Both claws of a gripper must close together. Each turns a crank, and this piece links the two cranks through bought rod ends.

- Distance between the rod ends' eye centres: 245.7 mm, to be trimmed in place when the claws are set to each other.
- Each rod end has a female M12 thread, 22 mm deep, whose mouth is 50 mm from its eye's centre. One thread is right-hand, the other left-hand.
- A thin M12 nut, 6 mm high, locks each end.
- Load: 3.8 kN, push or pull, if one claw jams.
- Dusty air; no paint that a spanner would chip.
- 200 a year.

Trimming in place calls for a turnbuckle: a right-hand thread at one end, a left-hand one at the other. One turn changes the length by 3.5 mm.

Hexagon bar, 14 mm across flats, gives a spanner grip along its whole middle and needs no milling. It is 303 stainless, sawn to 182 mm, and only its ends are turned and threaded.

The eyes' mouths lie 145.7 mm apart, so 18 mm of thread sits in each, one and a half diameters, with 4 mm left before the bottom. Each thread is 28 mm long, which leaves room for the lock nut. Behind it a relief of 9.4 mm lets the thread run out. That is the weakest section: 3,800 N on 69 mm² is 55 MPa.

The part in build123d (millimetres):

```python
"""Tie rod. M12 right-hand at +Z, left-hand at -Z: turning it sets the claws to each other."""

from build123d import *

TIE_LONG, TIE_AF, TIE_THREAD, TIE_TIP, TIE_RELIEF = 182, 14, 28, 1.2, (9.4, 4)


def section(*points):
    """A half section through the Z axis, from (diameter, z) points."""
    with BuildSketch(Plane.XZ) as sketch:
        Polygon(*[(d / 2, z) for d, z in points], align=None)
    return sketch.sketch


def hexagon(af, z=0):
    with BuildSketch(Plane.XY.offset(z)) as sketch:
        RegularPolygon(af / 2, 6, major_radius=False)
    return sketch.sketch


end, neck = TIE_LONG / 2, TIE_LONG / 2 - TIE_THREAD
with BuildPart() as rod:
    extrude(hexagon(TIE_AF), neck - TIE_RELIEF[1], both=True)
    for s in (1, -1):
        revolve(section(*[(d, s * z) for d, z in ((0, neck - TIE_RELIEF[1]), (TIE_RELIEF[0], neck - TIE_RELIEF[1]), (TIE_RELIEF[0], neck),
                                                  (12, neck), (12, end - TIE_TIP), (12 - 2 * TIE_TIP, end), (0, end))]), Axis.Z)

result = rod.part
```
